Inside the floor of a sealed electronics case, one block on each side takes the load of an underwater thruster. The case is welded from 2 mm aluminium sheet and must stay watertight. x counts from the case's centreline, heights from the underside of its floor.

A leg bolts on from below with four M6 x 16 screws, at x = 80 and 113 mm, 19 mm to each side of the leg's middle; the leg is 6 mm thick. Between them, at x = 104 mm, a power socket with an M16 x 1.5 barrel, 18 mm long, comes up from below. The case's side wall has its inner face at x = 132 mm at the floor and leans inward by 14.3 degrees going up. On one side of the boat another wall stands at x = 70 mm. The socket's leads leave it 17 mm up.

The thruster pushes with 100 N lengthwise, 198 mm below the floor. 100 a year.

100 N at 198 mm is 19.8 N m. Over screws 38 mm apart that makes 521 N, or 260 N on each of two. A 2 mm floor would flex under it and could hold no thread, so a solid block goes into an opening in the floor and is welded to floor and side wall. The side wall then shares the moment.

The block is sawn from 6061-T6 flat bar, 56 mm wide and 16 mm high. One end is cut to the wall's slant, so the weld has no gap to bridge. The other stops at x = 70 mm, where the neighbouring wall can be welded to it.

The M6 holes are blind. They are drilled 13 mm deep, and 1.5 mm of metal is left above the drill's point, so no water can follow a screw. The screws reach 10 mm in. The socket's thread goes right through and is sealed at the socket's flange. All holes are drilled and tapped after welding, which would distort the threads.

CAD program (build123d, mm):

```python
"""Leg block. Let into the module's floor and welded to its side, which takes the thrust's moment.
The leg's screws end in it, so no water follows them; the thruster's socket screws through it."""

from math import hypot
from build123d import *

SHEET = 2
PANEL_THREAD = 16
MODULE_X = 100
MODULE_FOOT_X = 134
MODULE_KINK = 133
LEG_W = 56
LEG_IN = 70
LEG_BOLT_X, LEG_BOLT_Y, LEG_BLOCK_H, LEG_TAPPED, LEG_DRILLED = (80, 113), 19, 16, 11.5, 13
POWER_SOCKET_X = 104
Z = Vector(0, 0, 1)
FOOTED = (Align.CENTER, Align.CENTER, Align.MIN)
SIDES = (-1, 1)


def seat(at, normal, across=None):
    """A place on a face, with z pointing out of it."""
    return Location(Plane(at, x_dir=across, z_dir=normal))


def behind(place, grip):
    """The place on the far side of a grip, facing the other way."""
    return place * Pos(0, 0, -grip) * Rot(180, 0, 0)


def holes(places, d, depth):
    with Locations(*places):
        Hole(d / 2, depth)


def blind_holes(places, d, depth):
    """Drilled holes that end in the drill's point."""
    holes(places, d, depth)
    with Locations(*(behind(p, depth) for p in places)):
        Cone(d / 2, 0, 0.3 * d, align=FOOTED, mode=Mode.SUBTRACT)


def outline(points, plane=Plane.XY):
    return Face(Wire.make_polygon([plane.from_local_coords(p) for p in points]))


def module_x(z, inside=0):
    """Half the module's width at a height."""
    flare = (MODULE_FOOT_X - MODULE_X) / MODULE_KINK
    return max(MODULE_X - inside, MODULE_X + (MODULE_KINK - z) * flare - inside * hypot(1, flare))


leg_holes = [seat((x, s * LEG_BOLT_Y, 0), -Z) for x in LEG_BOLT_X for s in SIDES]
LEG_BLOCK_OUT = [(module_x(z, SHEET) - 0.1, z) for z in (0, LEG_BLOCK_H)]

with BuildPart() as part:
    extrude(outline([(LEG_IN, 0), *LEG_BLOCK_OUT, (LEG_IN, LEG_BLOCK_H)], Plane.XZ), LEG_W / 2, both=True)
    holes([(POWER_SOCKET_X, 0)], PANEL_THREAD, 2 * LEG_BLOCK_H)
    holes(leg_holes, 6, LEG_TAPPED)
    blind_holes(leg_holes, 5, LEG_DRILLED)

result = part.part
```
